A robot carriage of about 2 t pulls itself along a rack, and this is the gear that does it. We build 100 machines a year with one each.

The rack has straight teeth of module 3 at 20° and is 30 mm wide. The drive hangs above with its shaft pointing down beside the rack. The shaft is 40 mm in diameter, with a key 12 wide that stands 3 mm proud over a length of 28 mm. An end washer of 52 mm diameter and an M12 screw close it from below. The distance to the rack can be adjusted by a few millimetres.

The drive turns at up to 300 rpm and gives 112 N·m continuously. The carriage must reach 1.5 m/s, and the rack force peaks at 7 kN. Dust settles on the teeth, and a lubricator drips oil on them.

Speed fixes the size. At 300 rpm, 1.5 m/s needs a pitch diameter of about 96 mm, which is 32 teeth of module 3. The same radius turns 112 N·m into 2.3 kN.

The gear is as wide as the rack, 30 mm. At 7 kN the root stress is about 214 MPa: 7,000 / (30 × 3 × 0.364). Case-hardening steel 16MnCr5 takes that and gives hard flanks for dusty running. The blank is turned, the teeth hobbed, then hardened and ground.

The 40 mm bore has a 12 mm keyway, 3.3 deep. About 21 mm of metal remains between it and the tooth roots, so the rim is in no danger. The washer bears on the plain end face, and the gear needs no hub or screw of its own.

CAD program (CadQuery, mm):

```python
"""Pinion."""

import math
import cadquery as cq

LEAD_IN = 0.5


def polar(radius, angle):
    return radius * math.cos(math.radians(angle)), radius * math.sin(math.radians(angle))


def gear_outline(module, teeth, backlash=0.12):
    """Involute teeth at 20 degrees, one of them on +x."""
    pitch = module * teeth / 2
    base, tip, root = pitch * math.cos(math.radians(20)), pitch + module, pitch - 1.25 * module

    def half(r):
        roll = math.acos(min(base / r, 1))
        return math.degrees((math.pi * module / 2 - backlash) / (2 * pitch) + math.tan(math.radians(20)) - math.radians(20) - math.tan(roll) + roll)

    foot = max(base, root + 0.3 * module)
    step = 360 / teeth
    mid, heel = (foot + tip) / 2, min(half(foot) + math.degrees(0.12 * module / root), 0.46 * step)
    outline = cq.Workplane("XY").moveTo(*polar(root, -heel))
    for k in range(teeth):
        at = lambda r, side: polar(r, k * step + side * half(r))
        outline = (
            outline.lineTo(*at(foot, -1))
            .threePointArc(at(mid, -1), at(tip, -1))
            .lineTo(*at(tip, 1))
            .threePointArc(at(mid, 1), at(foot, 1))
            .lineTo(*polar(root, k * step + heel))
            .lineTo(*polar(root, (k + 1) * step - heel))
        )
    return outline.close()


def collar(bore, d, z0, z1, edge=LEAD_IN):
    """The profile of a ring, with its four edges broken."""
    a, b = bore / 2, d / 2
    return [(a + edge, z0), (b - edge, z0), (b, z0 + edge), (b, z1 - edge), (b - edge, z1), (a + edge, z1), (a, z1 - edge), (a, z0 + edge)]


RACK = 30
RACK_MODULE = 3
PINION_TEETH = 32
PINION_BORE = 40
PINION_PROFILE = collar(PINION_BORE, (PINION_TEETH + 2) * RACK_MODULE, 0, RACK)
PINION_KEYWAY = (12, PINION_BORE / 2 + 3.3)  # DIN 6885


def make_pinion():
    blank = cq.Workplane("XZ").polyline(PINION_PROFILE).close().revolve(360, (0, 0, 0), (0, 1, 0))
    keyway = cq.Workplane("XY").box(PINION_KEYWAY[1], PINION_KEYWAY[0], RACK, centered=(False, True, False))
    return gear_outline(RACK_MODULE, PINION_TEETH).extrude(RACK).intersect(blank).cut(keyway)


result = make_pinion()
```
